- Job: hold down the outer side of a framed solar panel (1.5 kg) on a buoy's deck. Pads carry its weight, and its inner side is tied separately.
- Datum: midway between two M5 threaded inserts, on their top plane; y points to the buoy's centre.
- Inserts: at x = ±70, facing up. They may stray 2 mm along x.
- Panel: its underside lies at z = 16.5. Two studs hang from it at x = ±32, y = 0, each with a shoulder 7 mm across and 5 mm long, then a head 11 mm across and 2.7 mm high.
- Fitting: the studs arrive along -y with the panel tilted 4°, and may end up to 4 mm further along. No tool reaches them.
- Load: 18 N upward at each stud. Up to 1 mm of lift is allowed.
- Fresh water and spray, outdoors.
- 900 a year, at low cost.

The studs can't be reached once the panel lies down, so they have to slide into something open. I use a bridge with two forks, laser cut from 2 mm stainless 304 and folded to a hat, which needs no tooling of its own.

The top's underside sits at 12.3 mm, 0.8 mm above the stud heads, so the tilted panel enters freely. Its upper face, at 14.3 mm, stays 2.2 mm below the frame.

The forks are 7.6 mm wide for the 7 mm shoulders and 24 mm deep. The studs run 15 mm in and have about 5 mm to spare. Slots of 9.5 × 5.5 mm in the feet take up the inserts' scatter.

Behind each fork 6 mm of sheet is left. Taken as simply supported, 18 N × 19 mm / 4 mm³ gives 86 MPa, well below yield.

CAD program (CadQuery, mm):

```python
"""Panel hook. A bridge with two forks, open toward the buoy's centre (+y). The panel goes in with its inner side raised, and its studs run 15 mm into them."""

import cadquery as cq

BOTTOM = 0  # the buoy's flat bottom, from which the deck's heights are counted
DECK = BOTTOM + 230
POCKET_Z = DECK - 38
PAD_Z = DECK - 20
INSERT_COLLAR = 1.5
BRACKET_T, BRACKET_Z, SHEET_CORNER = 2, POCKET_Z + INSERT_COLLAR, 2
BRACKET_SLOT = (9.5, 5.5)  # for M5, and the hull's 1 % of scatter
HOOK_W = 30
HOOK_SPAN = 104
HOOK_FOOT = 80
HOOK_BOLT = 70
HOOK_PLAY = 0.8
STUD_Y = 32
STUD_SHOULDER = 5
FORK_W = 7.6
FORK_DEPTH = 24


def hat(foot, span, height, t, width):
    """Sheet folded to a hat section: its feet lie on z = 0 and end at x = foot, its top is span wide."""
    x = span / 2
    half = [(x, height), (x, t), (foot, t), (foot, 0), (x - t, 0), (x - t, height - t)]
    return (
        cq.Workplane("XZ")
        .polyline(half + [(-u, z) for u, z in reversed(half)])
        .close()
        .extrude(width / 2, both=True)
        # inside of the bends, then outside
        .edges("|Y and (not (<Z or >Z or <X or >X))")
        .fillet(t)
        .edges("|Y and (<Z or >Z) and (not (<X or >X))")
        .fillet(2 * t)
    )


HOOK_H = PAD_Z - STUD_SHOULDER + HOOK_PLAY + BRACKET_T - BRACKET_Z


def hook_plan():
    """Seen from above."""
    return (
        cq.Workplane("XY")
        .rect(2 * HOOK_FOOT, HOOK_W)
        .extrude(HOOK_H)
        .pushPoints([(-STUD_Y, HOOK_W / 2), (STUD_Y, HOOK_W / 2)])
        .slot2D(2 * FORK_DEPTH, FORK_W, 90)
        .cutBlind(HOOK_H)
        .edges("|Z and (<Y or >Y)")
        .fillet(SHEET_CORNER)
        .pushPoints([(-HOOK_BOLT, 0), (HOOK_BOLT, 0)])
        .slot2D(*BRACKET_SLOT)
        .cutBlind(HOOK_H)
    )


result = hat(HOOK_FOOT, HOOK_SPAN, HOOK_H, BRACKET_T, HOOK_W).intersect(hook_plan())
```
